Design the arm that props the side of a model ship's hull while it is planked. It is clamped flat against an upright rail by an M4 screw, with a 12 mm washer and a wing nut on the arm's outer face. With the nut slack, it slides along the rail and swings about the screw.

Datum is the screw's axis. The rail is 3 mm thick. Its top edge is 13.5 mm above the axis, and the foot that it stands on is 16.5 mm below. The hull's side needs support up to 55 mm above that edge, and some hulls flare outward higher up. The screw's grip allows an arm up to 5 mm thick.

The hull pushes with up to 5 N in the arm's plane; the nut clamps with about 500 N. Hands and thin bare planking touch the edges. Four go in each product, so 12,000 a year.

Friction holds this arm, so it needs broad flat faces round the screw. It is laser-cut from 3 mm plywood, left bare, and 30 mm wide with a full round of 15 mm radius about a 4.5 mm hole. The round lets it swing without a corner catching on the rail's foot.

From axis to tip it measures 94 mm, which reaches 80.5 mm above the rail. The edge that faces the hull is straight up to about 63 mm above the rail. A 5 N push at the tip makes 0.47 N m. Friction of 0.4 under 500 N, at a mean radius of 4 mm, holds 0.8 N m.

The washer presses on about 97 mm², or 5 MPa. The wood will bed in a little there, so the nut may want retightening.

One upper corner is cut off, 11 mm across and 16 mm down, to give flared sides a sloping edge to lie on. The three upper corners are rounded 4 mm to spare hands and planking.

CAD program (CadQuery, mm):

```python
"""Arm. Pivot at the origin; the chamfer faces the hull."""

import cadquery as cq

T = 3  # plywood
HOLE_D = 4.5
ARM_L, ARM_W, ARM_CHAMFER, ARM_R = 94, 30, (11, 16), 4

half, (across, down) = ARM_W / 2, ARM_CHAMFER
result = (
    cq.Workplane("XY")
    .workplane(offset=-T / 2)
    .moveTo(-half, 0)
    .threePointArc((0, -half), (half, 0))
    .lineTo(half, ARM_L - down)
    .lineTo(half - across, ARM_L)
    .lineTo(-half, ARM_L)
    .close()
    .extrude(T)
    .edges("|Z")
    .filter(lambda e: e.Center().y > 1)
    .fillet(ARM_R)
    .faces(">Z")
    .workplane(origin=(0, 0, 0))
    .hole(HOLE_D)
)
```
